- One layer of the laminated stator core in an 8-pole motor with 12 coils. Each coil is wound on a spindle before the core is closed into a ring.
- Datum: the motor's axis.
- Outside: bonded into a 36 mm housing bore.
- Inside: a rotor of 19.3 diameter turns at 3000 rpm, so the flux alternates at 200 Hz.
- Each coil has two layers of wire beside its pole. The first lies from 10.8 to 16.4 out from the axis; the second lies from 11.6 to 15.6 and reaches 3.0 beside the middle of the pole. A lining takes 0.15 more toward the steel, and with it the room starts 1.3 beside that middle.
- The core is 35 long. Peak torque of 0.95 N m puts about 8 N on each coil's pole.
- Layers must be insulated from each other and hold together without rivets.
- Winding at 120 C; 12 million pieces a year.

To leave both flanks free for the spindle, each sheet is a single tooth with its 30° share of the yoke. It is blanked from M270-35A strip, 0.35 mm thick to limit eddy losses at 200 Hz. The strip's varnish insulates the layers and bonds the stack.

The tooth is 2.6 mm wide. Its tip spreads to leave slot mouths of 1.4 mm, which no needle has to enter. The yoke carries half the tooth's flux, so it needs about 1.3 mm; it has 1.25 mm at the tooth's foot and 1.5 mm at the joint.

A round tongue of radius 0.35 on one side enters a socket of radius 0.36 on the next tooth and lines up the ring. The socket leaves 0.38 mm of steel on either side, just over the sheet's thickness. The bore is 20 mm, and the outside of 35.95 mm leaves a thin film for the bond.

The part in OpenSCAD (millimetres):

```openscad
// Stator sheet. One tooth with its share of the yoke. Origin: on the motor's axis; the tooth lies along X.

$fn = 360;

BORE = 36;  // the housing's, H7
TEETH = 12;
TOOTH_PITCH = 360 / TEETH;
SHEET_T = 0.35;
STATOR_OD = BORE - 0.05;  // bonded into the warmed housing
STATOR_BORE = 20;
TOOTH_W = 2.6;
TIP_BACK = 10.6;
SLOT_FLOOR = 16.5;
SLOT_MOUTH = 1.4;
SLOT_R = 0.3;
TONGUE_R = 0.35;  // each tooth's yoke keys into the next
TONGUE_PLAY = 0.01;

function polar(radius, angle) = radius * [cos(angle), sin(angle)];

// Half a slot, beside a tooth that lies along X: the lip at its mouth, the corners under the tip and at the floor, and the floor's end.
function slot_side() =
    let (
        c = cos(TOOTH_PITCH / 2),
        s = sin(TOOTH_PITCH / 2),
        flank = TOOTH_W / 2,
        lip = (TIP_BACK * s - SLOT_MOUTH / 2) / c
    )
    [
        [TIP_BACK, lip],
        [TIP_BACK, flank],
        [(SLOT_FLOOR - flank * s) / c, flank],
        polar(SLOT_FLOOR, TOOTH_PITCH / 2)
    ];

mouth = polar(STATOR_BORE / 2 - 1, TOOTH_PITCH / 2)
      + polar(SLOT_MOUTH / 2, TOOTH_PITCH / 2 - 90);
half = concat([mouth], slot_side(), [polar(BORE, TOOTH_PITCH / 2)]);
joint_r = (SLOT_FLOOR + STATOR_OD / 2) / 2;

module tooth() {
    // rounds the slot's inner corners only
    offset(r = -SLOT_R) offset(delta = SLOT_R)
        polygon(concat(
            [for (p = half) [p[0], -p[1]]],
            [for (i = [len(half) - 1 : -1 : 0]) half[i]]
        ));
}

module outline() {
    difference() {
        union() {
            difference() {
                intersection() {
                    tooth();
                    circle(d = STATOR_OD);
                }
                circle(d = STATOR_BORE);
            }
            translate(polar(joint_r, TOOTH_PITCH / 2))
                circle(TONGUE_R);
        }
        translate(polar(joint_r, -TOOTH_PITCH / 2))
            circle(TONGUE_R + TONGUE_PLAY);
    }
}

linear_extrude(SHEET_T) outline();
```
